After winding, every slot of a 60 mm long motor core must be shut toward the rotor, and the two coils that share it, at up to 380 V, kept apart. With the motor axis as datum, a film liner leaves the 3 mm mouth open and ends in two flaps whose backs lie 43.1 mm out at the mouth's edges and lean outward by 3°; the wire starts 0.6 mm behind the flaps at 4.7 mm from the slot's middle plane, the coils stand 2.3 mm apart, and the lined floor is 55.1 mm out. The piece slides in lengthwise, must lap the liner by 3 mm for the surface path, sees 110 °C and is later bonded by resin; 360,000 a year.

Closing the mouth and parting the coils are one job for a T section, constant along its length. That makes it an extrusion in polyester, simply cut to length.

The T's flaps are 9.4 mm across, so each laps the liner by 3.2 mm beyond the mouth's edge. They follow the liner's 3° lean and are 0.55 mm thick, about the most that fits in front of the wire.

The stem is 0.8 mm thick and leaves some 0.75 mm to the coil on either side, so it slides in past uneven turns. It reaches 54.9 mm from the axis, 0.2 mm short of the lined floor, and so parts the coils over the slot's whole depth.

At 70 mm the wedge stands 5 mm out of the core at each end. Its corners are rounded by 0.2 mm to spare film and enamel.

CAD program (FreeCAD, mm):

```python
"""Slot wedge. Pushed in after winding; origin on the motor's axis, in the middle of the core's length; the slot lies along x, the axis along z."""

from math import radians, sin, tan

import FreeCAD as App
import Part
from FreeCAD import Vector

SHEET = 0.5
SHEETS = 120
STACK = SHEET * SHEETS
SLOTS = 12
TOOTH_W = 10.5
TIP_AT = 43.2
TIP_SLOPE = 18
YOKE_AT = 53.5
FILM_T = 0.25
FILM_GAP = 0.03
WEDGE_W, WEDGE_T, WEDGE_R, WEDGE_CUFF, STEM_T, STEM_TO = 9.4, 0.55, 0.2, 5, 0.8, 54.9


def slope(angle):
    return tan(radians(angle))


def slot_side(inset, edge):
    """Tip, flank and yoke of the tooth at -y of a slot that lies along x, set in from the steel; tip and yoke end at edge from the slot's middle."""
    half, flank = 180 / SLOTS, TOOTH_W / 2 + inset
    turn = App.Rotation(Vector(0, 0, 1), -half)
    tip = turn.multVec(Vector(TIP_AT + inset * slope(45 - TIP_SLOPE / 2), flank, 0))
    yoke = turn.multVec(Vector(YOKE_AT - inset, flank, 0))
    return [Vector(tip.x + (edge + tip.y) * slope(TIP_SLOPE - half), -edge, 0), tip, yoke, Vector(yoke.x - (edge + yoke.y) * slope(half), -edge, 0)]


def rounded_face(points, radius):
    """Face of a polygon with all its corners rounded."""
    arcs = []
    for i, corner in enumerate(points):
        to_last = (points[i - 1] - corner).normalize()
        to_next = (points[(i + 1) % len(points)] - corner).normalize()
        half = to_last.getAngle(to_next) / 2
        inward = (to_last + to_next).normalize()
        start = corner + to_last * (radius / tan(half))
        middle = corner + inward * (radius / sin(half) - radius)
        end = corner + to_next * (radius / tan(half))
        arcs.append((start, middle, end))
    edges = []
    for i, (start, middle, end) in enumerate(arcs):
        edges.append(Part.Arc(start, middle, end).toShape())
        edges.append(Part.LineSegment(end, arcs[(i + 1) % len(arcs)][0]).toShape())
    return Part.Face(Part.Wire(edges))


def wedge_section():
    """A T: its flaps lie on the liner's and shut the slot's mouth, and its stem parts the two coils."""
    back = 2 * FILM_GAP + FILM_T
    side = [slot_side(back, WEDGE_W / 2)[0], slot_side(back + WEDGE_T, WEDGE_W / 2)[0], slot_side(back + WEDGE_T, STEM_T / 2)[0], Vector(STEM_TO, -STEM_T / 2, 0)]
    points = [slot_side(back, 0)[0], *side, *[Vector(p.x, -p.y, 0) for p in side[::-1]]]
    return rounded_face(points, WEDGE_R)


reach = STACK / 2 + WEDGE_CUFF
wedge = wedge_section().translated(Vector(0, 0, -reach)).extrude(Vector(0, 0, 2 * reach))

result = wedge
Part.show(result)
```
